A small motor sets a mower's cutting height by turning a lead screw through this gear; 20,000 are needed a year. It sits on the screw's 6 mm end, which is 5.5 mm over a flat. The foot of that flat is the datum and carries the gear, and a spring clip lies 8.1 mm above it. A nylon pinion of 18 teeth, module 1.5, 20 degrees and 8 mm wide, stands level with it at a centre distance of 40.5 mm. The pinion brings at most 0.18 N m, when the drive runs against its end stops. The screw turns at 100 rpm, up to 24 turns at a time, in a dry sealed room without grease.

The centre distance asks for 2 x 40.5 / 1.5 - 18 = 36 teeth, which doubles the torque to 0.36 N m. Acetal runs well on nylon without grease and holds its size, so the gear is injection moulded in it.

The tooth force is only 0.18 / 0.0135 = 13 N, about 3 MPa at the root over 8 mm of width. The flat is the hard-worked place. At the end stops its edge sees about 50 MPa, so the hub fills the full 8 mm between the shaft's step and the clip, with 0.1 mm to spare.

Between hub and rim both faces are recessed to a 2.8 mm web. The rim is 2.4 mm thick under the teeth. Such even sections shrink evenly and keep the gear round.

The teeth are about 0.15 mm thinner than theory at the pitch line, for the scatter of moulded gears. The bore has 0.12 mm of play and a countersink below, 6.72 mm wide at the underside, which is kept to the round part of the bore. If it ran all round, it would take in the step of the 6 mm shaft: the gear would sink by 3.36 - 3 = 0.36 mm before the cone met the step's edge, and its end play would be 0.46 mm instead of 0.1 mm. So the bore's flat, 2.56 mm from the axis, runs down to the underside, and there the hub rests on the outer 3 - 2.56 = 0.44 mm of the step.

The part in FreeCAD (millimetres):

```python
"""Height gear."""

import math
import FreeCAD as App
import Part
from FreeCAD import Vector

COUNTERSINK = 0.3
JOURNAL = 6
MODULE = 1.5
GEAR_TEETH = 36
GEAR_W = 8
GEAR_FLAT = 5.5


def cuboid(xs, ys, zs):
    return Part.makeBox(xs[1] - xs[0], ys[1] - ys[0], zs[1] - zs[0], Vector(xs[0], ys[0], zs[0]))


def turned(profile):
    """The solid of an (r, z) profile, about an upright axis."""
    points = [Vector(r, 0, z) for r, z in profile]
    section = Part.Face(Part.makePolygon(points + points[:1]))
    return section.revolve(Vector(0, 0, 0), Vector(0, 0, 1), 360)


def flatted(d, over_flat, z0, z1):
    """A round with one flat, which faces +x."""
    round_bar = Part.makeCylinder(d / 2, z1 - z0, Vector(0, 0, z0))
    return round_bar.cut(cuboid((over_flat - d / 2, d), (-d, d), (z0, z1)))


def flat_lead_in(z, d, over_flat):
    """A countersink at the mouth of a flatted bore, kept out of the flat, which rests on the shaft's step."""
    mouth = d / 2 + COUNTERSINK
    countersink = Part.makeCone(mouth, mouth - 1.5, 1.5, Vector(0, 0, z))
    return countersink.cut(cuboid((over_flat - d / 2, d), (-d, d), (z, z + 1.5)))


def spline(points):
    curve = Part.BSplineCurve()
    curve.interpolate(points)
    return curve.toShape()


def gear_outline(teeth):
    """Involute teeth of 20 degrees, with backlash for moulded gears."""
    pitch, pressure = MODULE * teeth / 2, math.radians(20)
    base, root, tip = pitch * math.cos(pressure), pitch - 1.25 * MODULE, pitch + MODULE

    def flank_point(r, middle, side):
        angle = math.acos(min(base / r, 1))
        half = (math.pi / 2 - 0.1) / teeth + math.tan(pressure) - pressure - math.tan(angle) + angle
        return Vector(r * math.cos(middle + side * half), r * math.sin(middle + side * half), 0)

    radii, edges = [root + (tip - root) * k / 4 for k in range(5)], []
    for k in range(teeth):
        middle, following = 2 * math.pi * k / teeth, 2 * math.pi * (k + 1) / teeth
        up = [flank_point(r, middle, -1) for r in radii]
        down = [flank_point(r, middle, 1) for r in radii[::-1]]
        edges += [
            spline(up),
            Part.LineSegment(up[-1], down[0]).toShape(),
            spline(down),
            Part.LineSegment(down[-1], flank_point(root, following, -1)).toShape(),
        ]
    return Part.Face(Part.Wire(edges))


teeth = GEAR_TEETH
bore_play = 0.12

rim, middle = MODULE * teeth / 2 - 1.25 * MODULE - 2.4, GEAR_W / 2
gear = gear_outline(teeth).extrude(Vector(0, 0, GEAR_W))
for face, side in ((0, -1), (GEAR_W, 1)):
    web = middle + side * 1.4
    gear = gear.cut(turned([(5.5, face), (5.6, web), (rim - 0.1, web), (rim, face)]))
gear = gear.cut(flatted(JOURNAL + bore_play, GEAR_FLAT + bore_play, 0, GEAR_W))
gear = gear.cut(flat_lead_in(0, JOURNAL + bore_play, GEAR_FLAT + bore_play))

result = gear.removeSplitter()
Part.show(result)
```
